- Closes a hole that is left in the side of a robot's forearm tube when the opposite wall is drilled for leads.
- Hole: 18 mm, through an aluminium wall 2.7 mm thick. Datum: its centre on the outer face.
- The face is flat for 18.5 mm above and below the centre, and the tube ends 26 mm away.
- Inside, a block fills the tube to within 0.05 mm of the wall. It must not be touched.
- No load beyond knocks.
- Hose water and dust (IP65), -20 to +60 °C.
- Need: 40 a year.

The block behind the wall rules out a nut or a clip, so the plug is bonded in from outside. I turn it from 6061: it is round, and it expands with the aluminium tube, so heat and cold do not work the bond.

The stem is 17.9 mm across, which leaves a thin film of adhesive in the 18 mm hole. It is 2.5 mm long and so ends 0.2 mm short of the wall's inner face, clear of the block.

The head is 36 mm across, almost as wide as the flat allows. Its underside gives π/4 x (36² - 18²) = 760 mm² of bonded seal round the hole, far more than the stem could. The head is 12 mm high with a 2 mm chamfer.

CAD program (CadQuery, mm):

```python
"""Forearm plug."""

import cadquery as cq

LEAD_IN = 0.4  # chamfer at bores, spigots and shaft ends
SLIP = 0.05  # play of a pilot or a glued seat

SEAT_STOCK = 0.3  # milled off an extrusion's faces where they fit
FOREARM_WALL = 3
SIDE_ARM_TOP = 456
SEAT_WALL = FOREARM_WALL - SEAT_STOCK
LEAD_HOLE = (SIDE_ARM_TOP + 10, 18)

spigot = (
    cq.Workplane("XY")
    .circle(LEAD_HOLE[1] / 2 - SLIP)
    .extrude(0.2 - SEAT_WALL)
    .faces("<Z")
    .edges()
    .chamfer(LEAD_IN)
)

plug = (
    cq.Workplane("XY")
    .circle(18)
    .extrude(12)
    .faces(">Z")
    .edges()
    .chamfer(2)
    .union(spigot)
)

result = plug
```
